A wall-mounted bath mixer's body carries hot and cold water to a cartridge, and mixed water to a diverter and spout. Sizes in mm from midway between the inlet faces.

- Inlets: 75 to each side, for M18×1 left-hand nipples 8.5 long.
- Cartridge: 40 across, 30 to its shoulder, held by an M42×1.5 nut. Cup rim 37 forward, 35.5 up; floor 36 deeper; leaning 5° forward. 8 mm ports: outlet 10 behind its axis, hot and cold 5 before it, 8.66 aside. 4.5 pegs, 3 long: 7.4 behind, 12.8 aside.
- Diverter axis: 97.5 forward, same lean. M14×1 neck from above (face 19 up), M18×1 hose nipple from below (face 10 down), 16 mm valve disc closing upward on a seat 5.5 up.
- Aerator: M24×1, face 136 forward and 9.8 down, stream 14° forward.
- 10 bar, 25 on test, 80 °C; 300 N down on the spout.
- Visible. 30,000 a year.

Separate hot, cold and mixed passages in one curved shape call for a casting, so the body is brass CC754S, sand-cast round four cores, then machined, polished and chromed. Outer walls are 2.7 mm and the dividers between the waters 2.9 mm.

The cup is bored to 40.3 mm for the 40 mm cartridge. Its floor is 4 mm thick, but 6.8 mm under the pegs, so the 3.5 mm peg holes leave 3.3 mm below them.

Every seat is reached from outside. The diverter's upper seat is cut through the 17 mm core hole of the hose nipple's thread, and a shelf in the casting carries it. The bosses keep a wall round their spot faces. The hose side has a 26 mm spot face, which also gives the hose nut room. Each threaded inlet, and both diverter openings, have a plain bore above the thread with a lead-in for an O-ring.

The part in build123d (millimetres):

```python
"""Body."""

import functools
import math
from build123d import *

AERATOR_THREAD = (24, 1)  # EN 246 M24x1
CUP_THREAD = (42, 1.5)
NIPPLE_THREAD = (18, 1)
NECK_THREAD = (14, 1)
GLAND_W = 2.2
GLAND_DEEP = 1.2
GLAND_OVER = 0.5
GLAND_LEAD = 0.3
CENTRES = 150
LEAN, OUTLET_TILT, PARTING = 5, 14, 2
RIM_D, CUP_TAPER, CUP_RAKE, CUP_BLEND = 49, 0.2, 0.11, 10  # the cup widens and draws back by so much a millimetre down
BACK_X, BACK_R, BACK_EDGE, PAD_D = -0.5, 70, 3, 25
WALL, DIVIDER, FLOOR, FLOOR_PAD = 2.7, 2.9, 4, 6.8
CUP = Location((-37, 0, 35.5), (0, -LEAN, 0))
DIVERTER = Location((-97.5, 0, 0), (0, -LEAN, 0))
OUTLET = Location((-136, 0, -9.8), (0, OUTLET_TILT, 0))
INLETS = [Location((0, y, 0), (0, 90, 0)) for y in (CENTRES / 2, -CENTRES / 2)]
BODY_ROWS = [  # x, half width, keel, crest, fullness above and below the parting
    (-152, 1.5, -6, -4.9, 0, 0), (-151.4, 5, -8, -3.8, 0, 0.2), (-149.6, 9, -11.5, -1.3, 0, 0.4), (-146, 13, -16, 2.4, 0.1, 0.6),
    (-141, 15.4, -18, 6.4, 0.2, 0.8), (-133, 16.5, -17, 11.5, 0.3, 0.9), (-123, 16.7, -13.4, 16.2, 0.4, 1), (-111, 16.8, -11.8, 20, 0.5, 1),
    (-98, 17, -11.2, 22.6, 0.5, 1), (-85, 17.7, -12, 25.2, 0.5, 1), (-73, 19.5, -13.8, 26.8, 0.4, 0.8), (-62, 23, -16.3, 27.3, 0.2, 0.6),
    (-52, 28.5, -18.8, 26.3, 0, 0.3), (-43, 36.5, -20.8, 24, 0, 0.2), (-34, 48, -22, 21.8, 0, 0.2), (-26, 61.5, -22.4, 20, 0.2, 0.3),
    (-18, 78, -22, 18.3, 0.5, 0.5), (-10, 89, -21, 17.2, 0.9, 0.8), (-1, 90.5, -19.8, 16.8, 1.1, 1), (12, 90.5, -18, 16.5, 1.1, 1.1)]
DUCT = [(0, 4.5), (-27, 4.5), (-33, 3), (-45, 3), (-70, 28)]  # half plan of the mixed-water duct between hot and cold
INLET_BOSS, INLET_DEEP, INLET_DRILLED = 10.7, 10, 11.5
OUTLET_BOSS, OUTLET_DEEP, OUTLET_RELIEF, OUTLET_BORE = 7.5, 5, (24.2, 1.5), 16.5
PORT = 8
PORTS = [(10, 0), (-5, 8.66), (-5, -8.66)]  # mixed, hot, cold
PORTS_DEEP = (FLOOR_PAD + 0.8, FLOOR + 0.8, FLOOR + 0.8)
PEGS = [(7.4, 12.8), (7.4, -12.8)]
CUP_BORE, CUP_DEEP, CUP_THREAD_L, PEG_HOLE = 40.3, 36, 7, (4.7, 3.5)
CUP_FLATS = [(-CUP_BORE / 2 - WALL - 0.1, 17), (0, 3), (CUP_BORE / 2 + WALL + 0.1, 6)]
NECK_Z = 19
NECK_SEAT_D = 19.5
HOSE_Z = -10
HOSE_END = -22
HOSE_SEAT_D = 26
KNOB_Z = 33
LOWER_SEAT = -3.5
UPPER_SEAT = 5.5
UPPER_BORE = 14
SEAT_D = NIPPLE_THREAD[0] - NIPPLE_THREAD[1]
SEAT_DEEP = 1
SEAT_EDGE = 0.3
NECK_BOTTOM = 13.5
CHAMBER, SHELF = HOSE_SEAT_D / 2, UPPER_SEAT + WALL


def barrel(d, z0, z1, mode=Mode.ADD):
    """A cylinder on the z axis of the current locations."""
    with Locations((0, 0, (z0 + z1) / 2)):
        Cylinder(d / 2, abs(z1 - z0), mode=mode)


def bore(d, z0, z1):
    barrel(d, z0, z1, Mode.SUBTRACT)


def outline(corners):
    """A face through corners (u, v) or (u, v, radius)."""
    with BuildLine(mode=Mode.PRIVATE) as line:
        FilletPolyline(*[c[:2] for c in corners], radius=[sum(c[2:]) for c in corners], close=True)
    return Face(line.wire())


def turn(corners, mode=Mode.ADD, at=Location()):
    """Revolves corners (r, z) about the z axis of at."""
    return revolve(at * (Plane.XZ * outline(corners)), Axis.Z.located(at), mode=mode)


def across(corners, mode, at=Location()):
    """Extrudes a side view (x, z) through the whole width."""
    extrude(at * (Plane.XZ * outline(corners)), CENTRES, both=True, mode=mode)


def gland(thread):
    """The bore that an O-ring seals in above a thread, and the root of its groove."""
    return thread[0] + GLAND_OVER, thread[0] + GLAND_OVER - 2 * GLAND_DEEP


def section(x, half, keel, crest, *fullness):
    """The body's outline at x, widest on the parting; fullness 0 is an ellipse, 1 a rounded box."""
    mid, edges = x * math.tan(math.radians(PARTING)), []
    for high, full, way in zip((crest - mid, keel - mid), fullness, (1, -1)):
        side, top = 0.63 + 0.45 * full, 0.52 + 0.36 * full
        poles = ((1, 0), (1, side), (top, 1.6 - side / 2), (-top, 1.6 - side / 2), (-1, side), (-1, 0))
        edges.append(Edge.make_bezier(*[(x, way * half * u, mid + high * v) for u, v in poles]))
    return Wire(edges)


def inner_rows(rows):
    """Rows that lie one wall inside the given ones."""
    for before, row, after in zip(rows, rows[1:], rows[2:] + rows[-1:]):
        half, keel, crest = (WALL * max(math.hypot(1, (b[i] - a[i]) / (b[0] - a[0])) for a, b in ((before, row), (before, after))) for i in (1, 2, 3))
        yield row[0], row[1] - half, row[2] + keel, row[3] - crest, *row[4:]


def trim_back(inset=0):
    """Rounds off the side toward the wall."""
    behind = Solid.make_box(BACK_R, 2 * CENTRES, BACK_R, Plane((-BACK_R / 2, -CENTRES, -BACK_R / 2)))
    add(behind - Solid.make_cylinder(BACK_R - inset, 4 * CENTRES, Plane((BACK_X - BACK_R, -2 * CENTRES, 0), z_dir=(0, 1, 0))), mode=Mode.SUBTRACT)


@functools.cache
def body_skin():
    with BuildPart() as skin:
        add(Solid.make_loft([section(*row) for row in BODY_ROWS]))
        for down in (32, -8):
            with BuildSketch(CUP * Pos(CUP_RAKE * down, 0, -down)):
                Circle(RIM_D / 2 + CUP_TAPER * down)
        loft()
        fillet(skin.edges(Select.NEW), CUP_BLEND)
        split(bisect_by=Plane(CUP), keep=Keep.BOTTOM)
        trim_back()
        fillet(skin.faces().filter_by(GeomType.CYLINDER).sort_by(Axis.X)[-1].edges(), BACK_EDGE)
        with Locations(*INLETS):
            barrel(PAD_D, -BACK_EDGE - 2, 0)
        with Locations(OUTLET):
            Box(50, 50, 20, align=(Align.CENTER, Align.CENTER, Align.MAX), mode=Mode.SUBTRACT)
    return skin.part


@functools.cache
def waterways():
    """The cored rooms: hot, cold, mixed water and spout."""
    with BuildPart() as room:
        add(Solid.make_loft([section(*row) for row in inner_rows(BODY_ROWS[2:])]))
        trim_back(WALL)
        with Locations(CUP * Pos(0, 0, -CUP_DEEP)):
            bore(CUP_BORE + 2 * WALL, -FLOOR, CUP_DEEP)
            with Locations((PEGS[0][0], 0, 0)):  # the floor is thicker under the pegs and over the duct
                Box(12, 36, 2 * FLOOR_PAD, mode=Mode.SUBTRACT)
            Box(24, 2 * DUCT[2][1] + WALL, 2 * FLOOR_PAD, mode=Mode.SUBTRACT)
        flats = outline(CUP_FLATS + [(x, -y) for x, y in CUP_FLATS[::-1]])  # the cup is flat toward the mixed water, so that the core leaves its box
        extrude(CUP * Pos(0, 0, -CUP_DEEP - FLOOR) * flats, CUP_DEEP + FLOOR, Plane(CUP).z_dir, mode=Mode.SUBTRACT)
        for side in (1, -1):  # the walls between hot, mixed and cold water
            wall = [(x, side * y) for x, y in DUCT] + [(x + DIVIDER * 0.42 * (x < DUCT[2][0]), side * (y + DIVIDER)) for x, y in DUCT[::-1]]
            extrude(outline(wall), CUP_DEEP, both=True, mode=Mode.SUBTRACT)
        boss, roof = CHAMBER + WALL, UPPER_SEAT - SEAT_DEEP  # the diverter's two bosses keep a wall round their spot faces, and a shelf links them
        across([(-boss, -20), (boss, -20), (boss, LOWER_SEAT, 2), (-CHAMBER, LOWER_SEAT, 2), (-CHAMBER, roof, 2),
                (boss, roof, 4), (boss, 30), (-CHAMBER, 30), (-CHAMBER, NECK_BOTTOM, 2), (CHAMBER, NECK_BOTTOM, 2),
                (CHAMBER, SHELF, 2), (-boss, SHELF, 4)], Mode.SUBTRACT, DIVERTER)
        across([(-20, -15), (15, -15), (15, OUTLET_BOSS, 3), (-20, OUTLET_BOSS)], Mode.SUBTRACT, OUTLET)
        with Locations(*INLETS):
            Box(2 * PAD_D, PAD_D, 2 * INLET_BOSS, rotation=(0, -LEAN, 0), mode=Mode.SUBTRACT)  # each boss leans with the cup, the way its core is drawn
    return room.part


def seats():
    """All that is machined out of the casting."""
    with BuildPart() as cut:
        with Locations(CUP):  # seat of the 40 mm cartridge
            barrel(CUP_BORE, -CUP_DEEP, 1)
            barrel(CUP_THREAD[0], -CUP_THREAD_L, 1)
            with Locations(*[(x, y, -CUP_DEEP) for x, y in PEGS]):
                barrel(PEG_HOLE[0], -PEG_HOLE[1], 0)
            for port, deep in zip(PORTS, PORTS_DEEP):
                with Locations((*port, -CUP_DEEP)):
                    barrel(PORT, -deep, 0)
        with Locations(DIVERTER):
            barrel(NECK_SEAT_D, NECK_Z, KNOB_Z)
            barrel(NECK_THREAD[0], NECK_BOTTOM - 1, NECK_Z)
            turn([(0, 0), (SEAT_D / 2, 0), (SEAT_D / 2, UPPER_SEAT), (UPPER_BORE / 2 + SEAT_EDGE, UPPER_SEAT), (UPPER_BORE / 2, UPPER_SEAT + SEAT_EDGE),
                  (UPPER_BORE / 2, SHELF + 1), (0, SHELF + 1)], at=DIVERTER)
            barrel(NIPPLE_THREAD[0], HOSE_Z, LOWER_SEAT + 1)
            barrel(HOSE_SEAT_D, HOSE_END, HOSE_Z)
        with Locations(OUTLET):
            barrel(AERATOR_THREAD[0], -1, OUTLET_DEEP)
            barrel(OUTLET_RELIEF[0], OUTLET_DEEP - OUTLET_RELIEF[1], OUTLET_DEEP)
            barrel(OUTLET_BORE, 0, OUTLET_BOSS + 0.5)
        with Locations(*INLETS):
            barrel(NIPPLE_THREAD[0], -INLET_DEEP, 0)
            barrel(NIPPLE_THREAD[0] - NIPPLE_THREAD[1], -INLET_DRILLED, 0)
        for size, at in ((NECK_THREAD, DIVERTER * Pos(0, 0, NECK_Z)), *[(NIPPLE_THREAD, at) for at in (*INLETS, DIVERTER * Location((0, 0, HOSE_Z), (180, 0, 0)))]):
            r = gland(size)[0] / 2  # the O-ring's bore, with a lead-in
            turn([(0, -GLAND_W), (r, -GLAND_W), (r, -GLAND_LEAD), (r + 2 * GLAND_LEAD, GLAND_LEAD), (0, GLAND_LEAD)], at=at)
    return cut.part


with BuildPart() as body:
    add(body_skin())
    add(waterways(), mode=Mode.SUBTRACT)
    add(seats(), mode=Mode.SUBTRACT)

result = body.part
```
